- Cover for a service opening in the side of a vehicle's hood; on the right side the fuse box lies behind it.
- Opening: 196 mm long and 116 mm high, in 3 mm sheet.
- Beside it, 24 mm from the opening's ends, lie the cut-out for a switch and the next door. The cover must touch neither.
- Opened only for service, with a tool. It carries no load beyond a knock from a passer-by.
- The same cover should fit the left side.
- Painted surroundings, indoors.

Nothing here justifies a hinge or a lock. A flat sheet with four screws closes the opening, needs a tool to open, and costs one laser cut.

It measures 236 × 140 mm. That laps the opening by 20 mm at each end and 12 mm above and below, and leaves 4 mm to the switch cut-out and to the next door. The corners are rounded to 4 mm, so no sharp point stands out at the flank.

Mild steel 2 mm thick is stiff enough over so small an opening. The M5 button screws sit 10 mm from the ends, in the lap, and go into threads in the hood's own 3 mm sheet. The hole pattern is symmetrical, so the piece fits either side.

The part in OpenSCAD (millimetres):

```openscad
// Side flap.

$fn = 96;

THIN = 2;
HOOD_X = 315;
DOOR_Z = 270;
DOOR_H = 140;
SIDE_FLAP = [-351, -115];
CLEARANCE = 5.5;  // M5
RADIUS = 4;
eps = 0.01;

// An outline with rounded corners, extruded along x.
module plate(x, ys, zs, radius) {
    translate([x[0], ys[0], zs[0]])
        rotate([90, 0, 90])
            linear_extrude(x[1] - x[0])
                offset(r = radius) offset(delta = -radius)
                    square([ys[1] - ys[0], zs[1] - zs[0]]);
}

// Clearance holes for the door screws.
module door_screws(span) {
    for (y = [span[0] + 10, span[1] - 10], z = [DOOR_Z - (DOOR_H / 2 - 22), DOOR_Z + (DOOR_H / 2 - 22)])
        translate([HOOD_X - eps, y, z])
            rotate([0, 90, 0])
                cylinder(d = CLEARANCE, h = THIN + 2 * eps);
}

module door(span) {
    difference() {
        plate([HOOD_X, HOOD_X + THIN], span, [DOOR_Z - DOOR_H / 2, DOOR_Z + DOOR_H / 2], RADIUS);
        door_screws(span);
    }
}

door(SIDE_FLAP);
```
